A push-push mains switch has a thin stem, and the button that works it sits lower than the stem. This part goes on the stem's end and gives the button something to push.

Measured in mm from the stem's axis and end:
- Stem: 3.3 square. Its left and right sides are cut in to a neck 2.4 wide, from 4.4 to 6.2 behind the end.
- Button: two feet, each 4 wide, touching from 2.1 to 2.8 above the axis and from 7.8 to 8.6 below it. They press with 4 N in total, and the contact plane lies 1.6 ahead of the stem's end.
- Room: a board notch 17 wide; 14 free below the axis.
- It is pushed on by hand along the stem and must not fall off when the switch returns.
- It sits beside live mains parts: flammability V-0.
- Quantity: 30,000 a year.

The two feet straddle the stem unevenly, so the cap is a paddle set off centre: 11 × 15 mm, reaching 5 mm above the axis and 10 mm below. It is 1.6 mm thick. The stem's end bears directly on its back, so the push does not pass through the snap.

Flame-retardant ABS can bend once for assembly. It meets V-0 only from the thickness at which its grade is listed, often 1.5 mm, and the arms thin to 0.93 mm at the barb. The grade ordered must be listed V-0 at 0.9 mm or less; if no ABS is, flame-retardant PC/ABS has such grades. Two fingers guide the stem above and below, with 0.13 to 0.2 mm of clearance. Two arms at the sides carry barbs that drop into the neck.

Each arm is 1 mm thick, and its barb sits 4.6 mm from the paddle. It spreads by 0.4 mm over the stem: 1.5 × 1 × 0.4 / 4.6² = 2.8% strain, once.

Two windows in the paddle, in line with the barbs, let the mould's front half form their catching faces. The tool then needs no side action.

CAD program (CadQuery, mm):

```python
"""Knob cap. x and z start on the stem's axis, z up; y runs back from the paddle's front face, so the stem's end is at y = CAP_T."""

import math

import cadquery as cq

DRAFT = 0.01
STEM = 3.3
CAP_T, CAP_L, CAP_CATCH, CAP_ARM, STEM_NECK = 1.6, 8.6, 6.2, (2.6, 2.4), 2.4  # CAP_ARM: from the axis, and width


def rib(x, z, w, h, root, tip, draft=DRAFT):
    """A rib or core along y, w x h at its tip and drafted toward its root."""
    g = draft * abs(tip - root)
    plane = cq.Plane((x, root, z), (1, 0, 0), (0, tip - root, 0))
    return (
        cq.Workplane(plane)
        .rect(w + 2 * g, h + 2 * g)
        .extrude(abs(tip - root), taper=math.degrees(math.atan(draft)))
    )


(arm, width), barb = CAP_ARM, STEM_NECK / 2 + 0.05
cap = rib(0, -2.5, 11, 15, CAP_T, 0).edges("not (<Y or >Y)").fillet(1)

# Two fingers guide the stem, and two arms snap into its neck; windows open under their barbs
for s in (-1, 1):
    cap = cap.union(rib(0, s * (STEM / 2 + 0.9), 3, 1.4, CAP_T, CAP_L))
    cap = cap.cut(rib(s * (arm + barb) / 2, 0, arm - barb, width, 0, CAP_T))

arms = (
    cq.Workplane("XY")
    .polyline([
        (arm, CAP_T),
        (arm + 1, CAP_T),
        (arm + 0.9, CAP_L),
        (arm - 0.3, CAP_L),
        (barb, CAP_CATCH + 0.5),
        (barb, CAP_CATCH),
        (arm, CAP_CATCH),
    ])
    .close()
    .extrude(width / 2, both=True)
    .mirror("YZ", union=True)
)

result = cap.union(arms)
```
